- Covers the oil cooler on the sloping front of a brush mower, and holds a 1 mm perforated sheet against it as a screen.
- Datum: middle of the cover's underside; u across, v down the slope, in mm.
- The cooler has M6 threads in four bosses at u = ±128, v = ±108. The screen lies between bosses and cover.
- Its finned face, 220 × 203, lies 10 below the datum and sheds 6 kW. It needs free air.
- Two cage tubes run beside it. Their inner sides stand at u = ±223 at v = -112, and close in to ±185 at v = 135.
- Under its rims, the oil hoses' ends at v = 62 reach up to 33 below the datum. At the lower edge the cage's feet reach up to 34 below it, and their bolt heads to 27.
- Brush slides over it from the front. Cuttings clog the screen, so it comes off often.
- Rain, dust, washing. 150 a year.

Air comes first. A window of 210 × 228 mm opens over nearly all of the finned face, and four slanted slots on each side add a little. They begin 12 mm outside the fins, so their air comes in sideways through the gap under the screen. What remains is a frame that holds the screen's edges.

The cage tubes close in toward the front, so the cover is a trapezoid, inside its rims 270 mm long, 408 mm wide at the top and 336 mm at the bottom. That keeps at least 14 mm beside the tubes, enough to lift it out.

A frame of flat 2 mm sheet would bend when brush drags over it. Rims are folded down on all four sides, 30 mm deep and 18 mm at the lower edge, and they also screen the top 20 mm of the cooler's 75 mm flanks, 8 mm at the lower edge. DC01 takes these folds well. Four 6.6 mm holes match the bosses, so cover and screen come off together with four screws.

The model, in CadQuery:

```python
"""Cooler cover."""

import math
import cadquery as cq

SIDES = (-1, 1)  # left, right
BEND_R = 2.5  # inside radius
CLEAR = 6.6  # clearance holes
COVER_T, COVER_L, COVER_TOP, COVER_LOW, COVER_RIM, COVER_WINDOW, COVER_SCREWS = 2, 270, 204, 168, 30, (210, 228), [(u, v) for u in (-128, 128) for v in (-108, 108)]


def flange(a, b, length, inset, bend_a, bend_b):
    """A flange down from the edge from a to b, with its bend, which ends bend_a and bend_b short of the corners."""
    a, b = cq.Vector(*a), cq.Vector(*b)
    edge = (b - a).normalized()
    span = (b - a).Length
    # x points out of the cover, y up
    plane = cq.Plane(origin=b, xDir=edge.cross(cq.Vector(0, 0, 1)), normal=edge * -1)
    outer = BEND_R + COVER_T
    middle = math.sqrt(0.5)
    bend = (
        cq.Workplane(plane)
        .workplane(offset=bend_b)
        .moveTo(-BEND_R, 0)
        .threePointArc((BEND_R * (middle - 1), BEND_R * (middle - 1)), (0, -BEND_R))
        .lineTo(COVER_T, -BEND_R)
        .threePointArc((outer * middle - BEND_R, outer * middle - BEND_R), (-BEND_R, COVER_T))
        .close()
        .extrude(span - bend_a - bend_b)
    )
    sheet = (
        cq.Workplane(plane)
        .workplane(offset=inset)
        .moveTo(0, -length)
        .lineTo(COVER_T, -length)
        .lineTo(COVER_T, -BEND_R)
        .lineTo(0, -BEND_R)
        .close()
        .extrude(span - 2 * inset)
    )
    return bend.union(sheet)


COVER_WINDOWS = [[(u * COVER_WINDOW[0] / 2, v * COVER_WINDOW[1] / 2) for u, v in ((-1, -1), (1, -1), (1, 1), (-1, 1))],
                 *[[(s * u, v + dv) for u, dv in ((122, 8), (170 - 8 * k, -10), (167 - 8 * k, 14), (122, 32))] for s in SIDES for k, v in enumerate((-92, -46, 0, 46))]]

top = [(-COVER_TOP, -COVER_L / 2), (COVER_TOP, -COVER_L / 2), (COVER_LOW, COVER_L / 2), (-COVER_LOW, COVER_L / 2)]

# the side bends stop at the corners of the flat sheet
half_angle = math.atan2(COVER_L, COVER_TOP - COVER_LOW) / 2
wide_end = BEND_R / math.tan(half_angle)
narrow_end = BEND_R * math.tan(half_angle)

part = cq.Workplane("XY").polyline(top).close().offset2D(-BEND_R, "intersection").extrude(COVER_T)
for a, b, length, inset, bend_a, bend_b in (
    (top[0], top[1], COVER_RIM, 5.5, 5.5, 5.5),
    (top[1], top[2], COVER_RIM, 0.5, wide_end, narrow_end),
    (top[2], top[3], 18, 0.5, narrow_end, narrow_end),
    (top[3], top[0], COVER_RIM, 0.5, narrow_end, wide_end),
):
    part = part.union(flange(a, b, length, inset, bend_a, bend_b))

for window in COVER_WINDOWS:
    part = part.cut(
        cq.Workplane("XY").polyline(window).close().extrude(COVER_T + 1, both=True).edges("|Z").fillet(3)
    )
part = part.cut(
    cq.Workplane("XY").pushPoints(COVER_SCREWS).circle(CLEAR / 2).extrude(COVER_T + 1, both=True)
)

result = part
```
